On each side of the rover's box a fixed steel stub carries the swinging suspension arms. Design what holds that stub to the wall. Datum: the stub's axis at the wall's outer face.

The stub is 30 mm in diameter, oversize by 0.06 for a press fit up to 20 mm out, with a 35 × 3 mm collar against the wall. M6 screws come from inside at ±59 mm fore and aft, ±30 mm in height. An arm's bush flange runs 22 mm out. A crank with a 46 mm hole turns from 18 mm out, its screw heads reaching in to 14.7 mm. Another bearing begins 105 mm below the axis.

Two M12 stop posts stand on a 64 mm radius: 63.4 mm behind and 9 below the axis, and 22 behind and 60.1 below. Each may be pushed sideways with 1.9 kN, 79 mm from its foot. The stub takes 1.5 kN at 91 mm out. Outdoors, dusty. Two are needed, one left and one right.

A turned disc with a boss does this in one piece of 6061-T6, black anodised with its fits masked. The disc is 155 mm across, which puts 7.5 mm of metal outside the M12 threads. It is 12 mm thick: that gives the posts a thread and still passes 2.7 mm under the crank's screw heads.

The boss, 44 mm in diameter, goes through the crank's hole and ends at 21.9 mm, just short of the bush flange. It lengthens the press fit to 17 mm. The stub's 120 N m then makes about 6 × 120,000 / (30 × 17²) = 83 MPa at the ends of the seat. A 36 mm recess, 3 mm deep, traps the stub's collar against the wall, so the stub cannot walk out.

I tap the post holes on both sides of the centre line, four in all. Each drum uses two, and the same part fits left and right.

The part in CadQuery (millimetres):

```python
"""Pivot drum."""

from math import asin, cos, degrees, radians, sin
import cadquery as cq

STRUT_ANGLE = 41
UPRIGHT_Y = 340
STRUT_DROOP = 3
STRUT_BUMP = 7


def polar(r, angle):
    return r * cos(radians(angle)), r * sin(radians(angle))


def corners(dx, dy, x=0, y=0):
    return [(x + i * dx / 2, y + j * dy / 2) for i in (-1, 1) for j in (-1, 1)]


LEAD_IN = 0.5
TUBE = 30
BOX_W = 590
SEAM = 13
TUNNEL = 90  # between the two bulkheads
DRUM_D, DRUM_T, DRUM_BOSS, DRUM_SCREWS = 155, 12, 44, corners(TUNNEL + 2 * SEAM + 2, 60)
PIVOT_D = 30
COLLAR_D = 35
COLLAR_T = 3
PIVOT_HUB_L = 42
BUSH_FLANGE = 2
BUMPER_R = 64
BUMPER_W = 26
BUMPER_OFF = degrees(asin((TUBE + BUMPER_W) / 2 / BUMPER_R))
BUMPERS = [polar(BUMPER_R, 180 + STRUT_ANGLE - STRUT_BUMP - BUMPER_OFF), polar(BUMPER_R, 180 + STRUT_ANGLE + STRUT_DROOP + BUMPER_OFF)]
POST_HOLES = [(s * x, y) for x, y in BUMPERS for s in (-1, 1)]  # one drum serves left and right


def holes(d, depth, points):
    """Plain holes that go up from the underside."""
    return cq.Workplane("XY").pushPoints(points).circle(d / 2).extrude(depth)


boss = UPRIGHT_Y - PIVOT_HUB_L / 2 - BUSH_FLANGE - BOX_W / 2 - 0.1
drum = (
    cq.Workplane("XZ")
    .polyline([
        ((COLLAR_D + 1) / 2, 0),
        (DRUM_D / 2 - LEAD_IN, 0),
        (DRUM_D / 2, LEAD_IN),
        (DRUM_D / 2, DRUM_T - 2),
        (DRUM_D / 2 - 2, DRUM_T),
        (DRUM_BOSS / 2, DRUM_T),
        (DRUM_BOSS / 2, boss - LEAD_IN),
        (DRUM_BOSS / 2 - LEAD_IN, boss),
        (PIVOT_D / 2, boss),
        (PIVOT_D / 2, COLLAR_T + LEAD_IN),
        (PIVOT_D / 2 + LEAD_IN, COLLAR_T),
        ((COLLAR_D + 1) / 2, COLLAR_T),
    ])
    .close()
    .revolve(360, (0, 0, 0), (0, 1, 0))
    .cut(holes(6, DRUM_T, DRUM_SCREWS))
    .cut(holes(12, DRUM_T, POST_HOLES))
)

result = drum
```
